- One of two upright supports that hold the foot of a lifting table's hydraulic ram on the base.
- Datum: the foot pin's axis; x toward the table's middle, z up. The pin is 15.95 mm in diameter and passes through both supports.
- The base's end tube fills x = -71 to -31 and z = -18 to 42.
- The pump shaft, in 22 mm spacers, crosses this part. It swings about the foot pin at 50 mm radius, from (-21, -45) with the table down to (12, -48) with it up.
- A 14 mm round bar at (40, -34) stops the pedal.
- The pedal arm turns 23 mm outside this part's inner face.
- Loads: 7.95 kN from the pin, toward the tube and down, at 29° to 68° below horizontal; about 3 kN upward on the stop if someone stands on the pedal.
- Weld spatter and dust. 2,000 a year.

All the interfaces lie in one plane, so a flat plate can join them. It is laser-cut from 8 mm S355, with the pin's hole drilled. The pin then presses on it with 7,950 / (16 × 8) = 62 MPa.

The plate wraps round the tube on two sides: 46 mm up its inner face and 40 mm along its underside. When the ram stands steep, it pushes down 31 mm away from the tube and tries to tip the plate. The part under the tube then bears against it, so the welds on the inner face don't carry the tipping alone.

A mouth below the pin leaves room for the swinging shaft. It clears the spacers by about 2 mm at the tightest point, with the table down. Its inner corners are well rounded. A lobe beside the mouth holds the stop bar, which is welded in. The bar's hole is 14.2 mm. At 14.0 mm, the bar's own size, a hole that the laser cuts 0.1 mm small wouldn't take it.

The pin's hole is 16.2 mm and finished before welding. A jig pin keeps it in line, and 0.25 mm of play takes up what error remains.

CAD program (build123d, mm):

```python
"""Cheek. Carries the foot pin and a pedal stop, and wraps under the end tube; the pump shaft swings in its mouth.
Drawn lying flat, with the foot pin's axis at the origin: y here is the brief's z, and z is the plate's thickness."""

from build123d import *

RAIL = (30, 60, 3, 4.5)
HEAVY = (40, 60, 5, 6)
TUBE_W, TUBE_H, WALL, END_W = *RAIL[:3], HEAVY[0]
RAIL_L = 1030
BASE_Z = 160
PIN_OFF = 12  # hinges, pivots and axles lie this far off the middle of their tubes
PLATE_T = 8
CHEEK_DROP = 78
PIN_D = 16
LUG_D = PIN_D + 0.2  # pin holes that are drilled before welding and held in line by the jig
PIN_Z = BASE_Z - PIN_OFF
FOOT_X = -484
PEDAL_STOP = (40, -34)
PEDAL_STOP_D = 14
CASTOR_H = BASE_Z - TUBE_H / 2


def corners(sketch, *points):
    return [sketch.vertices().sort_by_distance((*p, 0))[0] for p in points]


inner, under = -RAIL_L / 2 - FOOT_X, CASTOR_H - PIN_Z
outer, (x, z) = inner - END_W, PEDAL_STOP
with BuildPart() as p:
    with BuildSketch() as s:
        mouth = [(-12, -CHEEK_DROP), (-12, -68), (-40, -60), (-40, -32), (19, -32)]
        lobe = [(x - 6, z - 12), (x + 12, z - 12), (x + 12, z + 5), (18, -4)]
        Polygon((inner, 28), (inner, under), (outer, under), (outer, -CHEEK_DROP), *mouth, *lobe, (18, 28), align=None)
        fillet(corners(s, (outer, -CHEEK_DROP)), 42)
        fillet(corners(s, (18, 28)), 22)
        fillet(corners(s, *mouth[2:], *lobe[:3]), 11)
        fillet(corners(s, *mouth[:2], lobe[3]), 4)
        Circle(LUG_D / 2, mode=Mode.SUBTRACT)
        with Locations(PEDAL_STOP):
            Circle((PEDAL_STOP_D + 0.2) / 2, mode=Mode.SUBTRACT)  # lets the bar in when the laser cuts small
    extrude(amount=PLATE_T)

result = p.part
```
